- A serving robot reads cards in the floor. This piece hangs the card reader under the steel chassis plate at its reading height.
- Reader: 80 by 44 by 16 mm, 70 g. Datum: the middle of its top face. It has two M4 threads, 8 mm deep, at x = ±29.
- Chassis: its underside is 66 mm above the datum. It is 5 mm thick, with two 4.5 mm holes at x = ±9, y = 0. Screws come down through them.
- Reader and bracket are joined on the bench and then offered up to the chassis.
- Load: the reader's weight, and shaking over floor joints.
- Damp, dusty air close to a mopped floor.
- 150 a year.

At 150 a year and 70 g of load, a mould isn't worth having. Printed PA12 gives the foot, the posts and the screw holes in one piece, and it doesn't rust.

The foot is 72 by 24 mm and 4 mm thick, so an M4 × 10 screw gets 6 mm into the reader's 8 mm threads. Two 10 mm posts rise the full 66 mm under the chassis holes. They stand well inside the reader's screws, which leaves room for a key beside them.

Bare posts of that length would sway, so each has a 2.5 mm rib, 20 mm wide, fore and aft, and a 2.5 mm web ties the two together. In their tops are 3.4 mm holes, 16 mm deep. A 4.2 mm tapping screw cuts its own thread there, so the bracket needs no inserts.

The part in FreeCAD (millimetres):

```python
"""Reader bracket. Stands on the card reader and is screwed to the chassis from above."""

import FreeCAD as App
import Part
from FreeCAD import Vector

CHASSIS_Z = 107
TAPE_GAP = 25
READER_SIZE = (80, 44, 16)
READER_SCREW_X = 29
READER_POST_X = 9
CLEAR = {3: 3.4, 4: 4.5, 5: 5.5, 6: 6.6, 8: 9}


def holes(places, d, z, depth):
    """Round holes."""
    return [Part.makeCylinder(d / 2, depth, Vector(x, y, z)) for x, y in places]


high = CHASSIS_Z - TAPE_GAP - READER_SIZE[2]

width = 2 * READER_SCREW_X + 14
plate = Part.makeBox(width, 24, 4, Vector(-width / 2, -12, 0))
plate = plate.makeFillet(5, [e for e in plate.Edges if e.BoundBox.ZLength > 1])

post = Part.makeCylinder(5, high, Vector(-READER_POST_X, 0, 0))
rib = Part.makeBox(2.5, 20, high, Vector(-READER_POST_X - 1.25, -10, 0))
post = post.fuse(rib)
other_post = post.rotated(Vector(0, 0, 0), Vector(0, 0, 1), 180)
web = Part.makeBox(2 * READER_POST_X, 2.5, high, Vector(-READER_POST_X, -1.25, 0))

bracket = plate.multiFuse([post, other_post, web]).removeSplitter()
bracket = bracket.cut(
    holes([(READER_SCREW_X, 0), (-READER_SCREW_X, 0)], CLEAR[4], 0, 4)
    + holes([(READER_POST_X, 0), (-READER_POST_X, 0)], 2 * 1.7, high - 16, 16)
)

result = bracket
Part.show(result)
```
